A wheel arm has a flat seat, 44 mm wide and 64 mm long, against which a clamp plate is drawn by four M6 screws at 13 mm either side of the seat's centre and 22 mm before and behind it. Only the front half holds springs, a pack of three 3 mm strips whose ends stop 0.5 mm short of the centre line; the rear half needs a filler, so that the clamp stays parallel and all four screws pull evenly. The filler bears the full force of its two screws, gets wet and salty, and is needed for 200 arms a year.

The filler has to match 9 mm of spring strip. Plate of 9 mm isn't a usual stock size and would need milling, so I use three loose plates of 3 mm, the same build as the springs opposite; that makes 600 a year. Each is laser-cut from mild steel, because it is only squeezed: even 20 kN from two screws, spread over 1,300 mm², is 15 MPa.

The plate is 44 mm wide and runs from 0.5 to 32 mm behind the centre line. That fills the half seat and leaves 1 mm to the spring ends, so the two never fight for room. Two 6.6 mm holes pass the M6 screws. The corners are rounded by 4 mm. Tumbling takes off the burr, which would otherwise hold the layers apart, and zinc plating keeps rust from swelling the stack.

The model, in OpenSCAD:

```openscad
// Packing.
// Fills the half of a front arm's seat that carries no leaf.

$fn = 96;

ARM_W = 44;
LEAF_T = 3;
LEAF_GAP = 0.5;
SEAT_HALF = 32;
SEAT_HOLES = [for (x = [13, -13], y = [22, -22]) [x, y]];
CLEAR_M6 = 6.6;  // ISO 273 medium
CORNER_R = 4;
eps = 0.01;


module oblong(u0, u1, v0, v1, r) {
    translate([u0 + r, v0 + r])
        offset(r = r)
            square([u1 - u0 - 2 * r, v1 - v0 - 2 * r]);
}

module holes(d, points, depth) {
    for (p = points)
        translate([p[0], p[1], -eps])
            cylinder(d = d, h = depth + 2 * eps);
}

module leaf_root(tip) {
    difference() {
        linear_extrude(LEAF_T)
            oblong(-ARM_W / 2, ARM_W / 2, LEAF_GAP, tip, CORNER_R);
        holes(CLEAR_M6, [for (p = SEAT_HOLES) if (p[1] > 0) p], LEAF_T);
    }
}

leaf_root(SEAT_HALF);
```
